- Carries the four road wheels of one rubber track on a 320 kg slope mower.
- Datum: rear axle, 92 mm above the ground. The other axles lie 292, 537 and, for the front one, 758 to 838 mm ahead, because it slides to tension the track. The track is taut at 807 mm; further back it hangs slack, for fitting.
- Axles: 141.7 mm long with their spacers, held at both ends by M12 screws. Wheels are 136 mm in diameter.
- The inner side lies on the machine's vertical side wall, 95 mm inboard of the track's middle, and is welded to it. The wall ends 50 mm above the axles, clear of their screws. Five ribs brace the beam's top against the wall, and three bulkheads between the wheels keep the beam from twisting open.
- Everything must stay inside the track loop. Guide horns, 44 mm wide overall, stand 22 mm in from the band; the upper run comes down steeply to the front wheel.
- Load: 2.2 kN sideways, shared by four wheels, on a 45° bank; 3.1 kN upward on any one wheel.
- Mud and stones must fall out.
- 600 a year.

Holding each axle at both ends calls for two cheeks, and an open underside lets mud drop out. A channel folded from 4 mm S235 gives both with two bends. It is 150 mm wide outside, which leaves 142 mm for the 141.7 mm axle stacks, and 118 mm high.

In each cheek, three 13 mm holes and one slot take the axle screws. The slot allows the full 80 mm of travel. Behind 796 mm the ends of the cheeks stand out past the wheel, by 38 mm with the axle fully back, and the slack track lies on the outer one; the inner one stands beside the track. All are cut in the flat, so the wheels line up without machining.

At the front, the horns of the descending track would strike the top of the channel. There the top is notched 106 mm wide, and the cheeks run on alone. With the front axle fully forward, its 555 N share bends each cheek over 112 mm: 555 / 2 × 112 / 2 = 15.5 N m. At the axle, 58 × 4 mm remain beside the slot, which gives about 101 MPa. The ends of the cheeks are rounded.

The model, in CadQuery:

```python
"""Track beam. The front points to -x, and the rear axle lies at x = 423; y counts from the beam's middle, z from the ground."""

import cadquery as cq

CLEAR = {3: 3.4, 4: 4.5, 5: 5.5, 6: 6.6, 8: 9, 10: 11, 12: 13, 14: 15}  # clearance holes

PLATE_T = 4
PLATE_R = 4
BAND_T = 12
LUG_H = 12
WHEEL_R = 68
WHEEL_Z = WHEEL_R + BAND_T + LUG_H
WHEEL_XS = (-384, -114, 131, 423)
BEAM_W, BEAM_TOP, BEAM_BOTTOM = 150, 170, 52
BEAM_ENDS, BEAM_NOSE, BEAM_TAIL = (-358, 406), -404, 472
BEAM_SLOT = (-415, -335)  # travel of the front axle bolt


def channel_block(width, top, r):
    """A long block on the beam's bottom plane, with its upper edges rounded."""
    return (
        cq.Workplane("XY", origin=(0, 0, BEAM_BOTTOM))
        .box(1000, width, top - BEAM_BOTTOM, centered=(True, True, False))
        .edges("|X and >Z")
        .fillet(r)
    )


def make_track_beam():
    square = BEAM_TOP - PLATE_R - PLATE_T - 1
    nose = WHEEL_Z - BEAM_BOTTOM - 3

    channel = channel_block(BEAM_W, BEAM_TOP, PLATE_R + PLATE_T).cut(
        channel_block(BEAM_W - 2 * PLATE_T, BEAM_TOP - PLATE_T, PLATE_R)
    )

    cheek = (
        cq.Workplane("XZ")
        .moveTo(BEAM_NOSE, BEAM_BOTTOM)
        .lineTo(BEAM_TAIL, BEAM_BOTTOM)
        .lineTo(BEAM_TAIL, 112)
        .lineTo(BEAM_ENDS[1], square)
        .lineTo(BEAM_ENDS[1], BEAM_TOP + 1)
        .lineTo(BEAM_ENDS[0], BEAM_TOP + 1)
        .lineTo(BEAM_ENDS[0], square)
        .lineTo(BEAM_NOSE, 134)
        .lineTo(BEAM_NOSE, BEAM_BOTTOM + 2 * nose)
        .threePointArc((BEAM_NOSE - nose, BEAM_BOTTOM + nose), (BEAM_NOSE, BEAM_BOTTOM))
        .close()
        .extrude(BEAM_W, both=True)
        .edges("|Y and >X")
        .fillet(36)
    )

    axle_holes = (
        cq.Workplane("XZ")
        .pushPoints([(x, WHEEL_Z) for x in WHEEL_XS[1:]])
        .circle(CLEAR[12] / 2)
        .extrude(BEAM_W, both=True)
    )
    axle_slot = (
        cq.Workplane("XZ")
        .center(sum(BEAM_SLOT) / 2, WHEEL_Z)
        .slot2D(BEAM_SLOT[1] - BEAM_SLOT[0] + CLEAR[12], CLEAR[12])
        .extrude(BEAM_W, both=True)
    )

    # the track's horns pass here
    horn_gap = (
        cq.Workplane("XY", origin=(BEAM_ENDS[0], 0, BEAM_TOP))
        .rect(110, 106)
        .extrude(-PLATE_T)
        .edges("|Z")
        .fillet(12)
    )

    return channel.intersect(cheek).cut(axle_holes).cut(axle_slot).cut(horn_gap)


result = make_track_beam()
```
